The moving block of a linear stage joins a rail carriage, a ball nut and the customer's tooling. Heights are from the carriage's top. The carriage is 27 mm wide, with M3 threads 3.5 deep on a 20 mm square; bed walls reach 1 mm below its top on both sides. The screw, 12 mm across, runs at height 17. Its nut is a plain cylinder, 24 g6 x 34, with a keyway 3.1 x 1.5 underneath and a 90 degree conical dimple, 5 mm across, in each side, 26.75 from its inner end. Tooling bolts on with four M4 screws on a 30 mm square, at most 39 high, and a switch flag with two M4 screws 16 apart on either flank. Thrust is 700 N either way, 1,200 N at peak, with a 15 kg payload. Length up to 66 mm; 1,500 a year.

A block of 6061-T6, 60 x 42 x 32 mm, is milled on all sides and black anodised. A casting would still need the same bores and threads.

The nut slides into a 24 H7 bore, 34.5 deep, up to a shoulder that takes thrust one way. Two M5 cone-point set screws take it the other way, 600 N each at peak. Their holes lie 26.5 from the shoulder, 0.25 short of the dimples, so tightening wedges the nut home. A 3 mm pin stands 1 mm into the keyway and turns the dimples to the screws.

A groove 27.4 x 0.5 underneath locates the carriage on one shoulder, with 0.4 free on the other side. Its screws go down 7 mm access holes onto a 3 mm floor. The nut covers two of them, so they must go in first.

The bore leaves 2.5 mm of metal under the load face. The tooling threads, 8 deep, therefore stand outside it. The bore is cut last, since other holes cross it.

CAD program (build123d, mm):

```python
"""Nut block. The origin is the middle of the underside, 0.5 below the carriage's top; x runs toward the motor, z up."""

import math
from build123d import *

AXIS_Z = 43  # screw's axis; this and SEAT_Z, the rail's seat, are heights above the bed's underside
EDGE = 0.3  # broken edges and hole mouths
LEAD_IN = 0.5  # chamfer of seats and pilots
DRILL_POINT = 140
PITCH = {2: 0.4, 3: 0.5, 4: 0.7, 5: 0.8, 6: 1}
TAP_DRILL = {3: 2.5, 4: 3.3, 5: 4.2, 6: 5}
CLEAR = {2: 2.2, 3: 3.4, 5: 5.3}
TAP_RUN_OUT = 3  # pitches drilled past a blind thread
PIN_PRESS_D = 2.98
SEAT_Z = 13
BLOCK_L, BLOCK_W, BLOCK_H = 60, 42, 32
LOAD_PITCH, LOAD_THREAD = 30, 8  # four M4 for the load
ACCESS_D = 7  # key holes down to the carriage screws
BLOCK_FLOOR = 3  # under those screws' heads
REGISTER_H, REGISTER_PLAY = 0.5, 0.4  # shallow groove; the carriage bears on its datum shoulder at -y, and all the play lies at +y
FLAG_PITCH, FLAG_THREAD = 16, 6  # two M4 in each flank, for a switch flag
LOCK_X = 22  # M5 set screws of the ball nut, from the block's middle
KEY_X, KEY_L = 26, 6  # pin that clocks the nut as it enters its bore
NUT_BORE_D, NUT_BORE_L = 24, 34.5  # H7, from the motor side
PASSAGE_D = 15
CARRIAGE_W = 27
CARRIAGE_TOP = 13
CARRIAGE_PITCH = 20
BLOCK_Z = SEAT_Z + CARRIAGE_TOP - REGISTER_H
BORE_Z = AXIS_Z - BLOCK_Z
REGISTER_W, REGISTER_Y = CARRIAGE_W + REGISTER_PLAY, REGISTER_PLAY / 2
UP = (Align.CENTER, Align.CENTER, Align.MIN)


def facing(origin, normal):
    """A place whose z is the outward normal of a face."""
    return Plane(origin, z_dir=normal).location


def drilled_depth(size, thread):
    return thread + TAP_RUN_OUT * PITCH[size]


def hole(*steps, mouth=EDGE, point=False):
    """The room of a hole that runs down from z = 0 through steps of (diameter, depth), with a chamfered mouth."""
    outline, top = [(0, 0), (steps[0][0] / 2 + mouth, 0)], mouth
    for d, depth in steps:
        outline += [(d / 2, -top), (d / 2, -depth)]
        top = depth
    tip = d / 2 / math.tan(math.radians(DRILL_POINT / 2)) if point else 0
    with BuildPart(mode=Mode.PRIVATE) as room:
        with BuildSketch(Plane.XZ):
            Polygon(*dict.fromkeys(outline), (0, -depth - tip), align=None)
        revolve(axis=Axis.Z)
    return room.part


def tapped(size, thread):
    """The room of a blind tapped hole."""
    return hole((size, thread), (TAP_DRILL[size], drilled_depth(size, thread)), mouth=EDGE / 2, point=True)


bore = hole((NUT_BORE_D, NUT_BORE_L), (PASSAGE_D, BLOCK_L), mouth=LEAD_IN)
access = hole((ACCESS_D, BLOCK_H - REGISTER_H - BLOCK_FLOOR), (CLEAR[3], BLOCK_H), mouth=0)
load_thread, flag_thread = tapped(4, LOAD_THREAD), tapped(4, FLAG_THREAD)
lock_thread = hole((5, BLOCK_W / 2), mouth=EDGE / 2)
key_hole = hole((PIN_PRESS_D, KEY_L))
with BuildPart() as block:
    Box(BLOCK_L, BLOCK_W, BLOCK_H, align=UP)
    chamfer(block.edges().filter_by(Plane.XY), EDGE)
    with Locations((0, REGISTER_Y, 0)):
        Box(BLOCK_L, REGISTER_W, REGISTER_H, align=UP, mode=Mode.SUBTRACT)
    with Locations(facing((BLOCK_L / 2, 0, BORE_Z), (1, 0, 0))):
        add(bore, mode=Mode.SUBTRACT)
    with Locations(facing((KEY_X, 0, REGISTER_H), (0, 0, -1))):
        add(key_hole, mode=Mode.SUBTRACT)
    with Locations((0, 0, BLOCK_H)):
        with GridLocations(CARRIAGE_PITCH, CARRIAGE_PITCH, 2, 2):
            add(access, mode=Mode.SUBTRACT)
        with GridLocations(LOAD_PITCH, LOAD_PITCH, 2, 2):
            add(load_thread, mode=Mode.SUBTRACT)
    for side in (-1, 1):
        y, out = side * BLOCK_W / 2, (0, side, 0)
        with Locations(*[facing((0, y, (BLOCK_H + way * FLAG_PITCH) / 2), out) for way in (-1, 1)]):
            add(flag_thread, mode=Mode.SUBTRACT)
        with Locations(facing((LOCK_X, y, BORE_Z), out)):
            add(lock_thread, mode=Mode.SUBTRACT)

result = block.part
```
